On a wind turbine's gearbox, one part must close the rear bearing of the fast shaft and carry the brake caliper and the rotor lock.

Datum: the case's rear face and the shaft's axis.

- Case: 90 mm bore, the bearing's outer ring 9 mm inside; four M10 threads on a 114 mm circle, at 45°.
- Shaft 40 mm, with a 40 × 62 × 8 seal against gear oil.
- Caliper: two M16 guide pins, 235 mm above the axis and 85 mm to each side. Its back lies 17 mm from the case and needs 2 mm of travel toward it.
- Rotor lock: M30 × 2 plunger, 100 mm above the axis.
- Brake disc: middle 52 mm from the case; its hub ends at 18 mm.
- Brake force: 2 × 5.5 kN × 0.4 = 4.4 kN sideways, 165 mm above the axis.
- Outdoor air under a hood; 12 a year.

Bearing cover and caliper arm are one piece, so the brake's position comes straight from the bearing bore. I mill it from S355 plate and paint it. At 12 a year that needs no casting pattern.

The plate is 15 mm thick. That leaves the caliper its 2 mm of travel and the disc's hub 3 mm.

A 89.94 mm spigot, 9 mm long, centres the part and backs the bearing's outer ring. The seal's seat is cut about the same centre, so that the lip runs true. A sharp mouth would cut the seal's rubber as it is pressed in, and gear oil could then leak out beside the brake disc. So the mouth has a lead-in 1 mm deep, at 20° to the axis. It opens the mouth to 62.7 mm, and leaves 7 mm of the seat's depth to hold the seal.

The arm widens from the 136 mm cover to 220 mm at the top, which leaves at least 20 mm from each guide pin's axis to the edge. The brake force acts 44.5 mm from the plate's middle and twists it with 196 Nm. Across the lock's hole, where 139 mm of width remains, that gives 3 × 196,000 / (139 × 15²) = 19 MPa.

Braking torque loads each M10 screw with 726 / (4 × 0.057) = 3.2 kN, if the screws take it alone.

CAD program (build123d, mm):

```python
"""Brake bracket. The fast shaft's rear cover, drawn up into an arm for the caliper's guide pins and the rotor lock.

The origin lies on the shaft's axis, 160 mm inside the case's rear face, which is at z = -160; y is up, and z points into the case."""

import math
from build123d import *

SLIP = 0.06  # play of a spigot or sliding seat
LEAD_IN = 1  # chamfer of turned edges
SEAL_LEAD = (1, 20)  # lead-in of the seal's seat: depth, and degrees from the axis
CLEAR = {6: 6.6, 8: 9, 10: 11, 12: 13.5, 16: 18, 20: 22, 24: 28}
BEARINGS = {  # ISO 15: bore, outside, width, where the rings part, grams
    "23024": (120, 180, 46, 163, 4200),
    "23120": (100, 165, 52, 142, 4550),
    "22310": (50, 110, 40, 92, 1900),
    "22308": (40, 90, 33, 74, 1050),
    "22208": (40, 80, 23, 65, 520),
    "32020": (100, 150, 32, 124, 1900),
    "32016": (80, 125, 29, 106, 1300),
    "31305 DF": (25, 62, 36.5, 44, 550),
    "6312": (60, 130, 31, 82.4, 1700),
    "6310": (50, 110, 27, 69.2, 1050),
}
SLOW_MODULE = 4
SLOW_TEETH = (87, 22)
FAST_MODULE = 2.5
FAST_TEETH = (119, 20)
MID_X = SLOW_MODULE * sum(SLOW_TEETH) / 2
FAST_X = MID_X + FAST_MODULE * sum(FAST_TEETH) / 2
CASE_IN = 94
CASE_OUT = 160
FAST_SEAT = 118
COVER_T = 15
MAIN_COVER_T = 25
COVERS = {"main": (218, 192, 6), "middle": (156, 134, 4), "fast": (136, 114, 4)}  # rear covers: outside, bolt circle, screws
CALIPER_PINS = ((-85, 235), (85, 235))
LOCK_R = 100
LOCK_THREAD = 30
UP = (Align.CENTER, Align.CENTER, Align.MIN)


def polar(r, degrees):
    return r * math.cos(math.radians(degrees)), r * math.sin(math.radians(degrees))


def circle_of(d, count, start=0):
    return [polar(d / 2, start + 360 * k / count) for k in range(count)]


def outline(points, plane=Plane.XY):
    with BuildSketch(plane, mode=Mode.PRIVATE) as sketch:
        turning = sum(a[0] * b[1] - a[1] * b[0] for a, b in zip(points, [*points[1:], points[0]]))
        Polygon(*(points if turning > 0 else points[::-1]), align=None)
    return sketch.sketch


def step_points(start, outside, inside=None):
    """Half section of a round piece, anticlockwise. Each (diameter, z) runs on from the step before it up to z."""
    points = []
    for steps in (outside, inside or [(0, outside[-1][1])]):
        heights = [start, *(z for _, z in steps)]
        side = [(d / 2, z) for k, (d, _) in enumerate(steps) for z in heights[k:k + 2]]
        points += side[::-1] if points else side
    return points


def turned(start, outside, inside=None, lead=LEAD_IN, radii=(), sharp=()):
    """A stepped round piece with a chamfer on each edge that has room for one, but for the (diameter, z) in sharp; radii gives (diameter, z, radius) of the rounded shoulders."""
    points = [Vector(p) for p in step_points(start, outside, inside)]
    sides = [(b, b - a, c - b) for a, b, c in zip([points[-1], *points], points, [*points[1:], points[0]])]
    edges = [p for p, before, after in sides if p.X and before.cross(after).Z > 0 and min(before.length, after.length) > 2 * lead]
    with BuildSketch(Plane.XZ, mode=Mode.PRIVATE) as half:
        Polygon(*points, align=None)
        if lead:
            chamfer([half.vertices().sort_by_distance(p)[0] for p in edges if (2 * p.X, p.Y) not in sharp], lead)
        for d, z, radius in radii:
            fillet(half.vertices().sort_by_distance((d / 2, z, 0))[0], radius)
    revolve(half.sketch, Axis.Z)


def boss(points, d, span, plane=Plane.XY, mode=Mode.ADD):
    """Cylinders at points of a plane, between two heights over it."""
    with Locations(*[plane.location * Pos(x, y, min(span)) for x, y in points]):
        Cylinder(d / 2, abs(span[1] - span[0]), align=UP, mode=mode)


def drill(points, d, span, plane=Plane.XY):
    boss(points, d, span, plane, Mode.SUBTRACT)


SHAFTS = {"main": (0, "23024", "23120", CASE_IN), "middle": (MID_X, "22310", "22310", CASE_IN), "fast": (FAST_X, "22208", "22308", FAST_SEAT)}  # x, front and rear bearing, their inner faces


def cover_screws(shaft):
    _, pcd, count = COVERS[shaft]
    return circle_of(pcd, count, 180 / count)


SEALS = {"front": (135, 160, 12), "rear": (90, 110, 12), "fast": (40, 62, 8), "pitch": (120, 150, 12), "swivel": (30, 47, 7)}  # DIN 3760


def cover_back(shaft):
    """The main cover is deeper, to take the locknut."""
    return -CASE_OUT - (MAIN_COVER_T if shaft == "main" else COVER_T)


def rear_cover(shaft, seal=None, lead=LEAD_IN):
    """Flange, and a spigot that bears on the bearing's outer ring."""
    _, _, number, seat = SHAFTS[shaft]
    _, d, width, *_ = BEARINGS[number]
    start, end = cover_back(shaft), -seat - width
    inside = [(seal[1], start + seal[2]), (seal[0] + 3, start + COVER_T)] if seal else [(0, -CASE_OUT)]
    turned(start, [(COVERS[shaft][0], -CASE_OUT), (d - SLIP, end)], [*inside, (d - 14, end)], lead)
    drill(cover_screws(shaft), CLEAR[10], (start, -CASE_OUT))


plate = (-CASE_OUT - COVER_T, -CASE_OUT)
reach, top, r = CALIPER_PINS[1][0] + 25, CALIPER_PINS[1][1] + 25, COVERS["fast"][0] / 2
x, y = polar(r, math.degrees(math.atan2(top, reach) - math.acos(r / math.hypot(reach, top))))
with BuildPart() as bracket:
    extrude(outline([(-x, y), (x, y), (reach, top), (-reach, top)], Plane.XY.offset(plate[0])), COVER_T)
    Hole(SEALS["fast"][1] / 2)
    rear_cover("fast", SEALS["fast"], lead=0)
    seat, flare = SEALS["fast"][1] / 2, SEAL_LEAD[0] * math.tan(math.radians(SEAL_LEAD[1]))
    with Locations((0, 0, plate[0])):
        Cone(seat + flare, seat - flare, 2 * SEAL_LEAD[0], align=UP, mode=Mode.SUBTRACT)  # its narrow half lies in the open bore
    drill(CALIPER_PINS, 16, plate)
    drill([(0, LOCK_R)], LOCK_THREAD, plate)

result = bracket.part
```
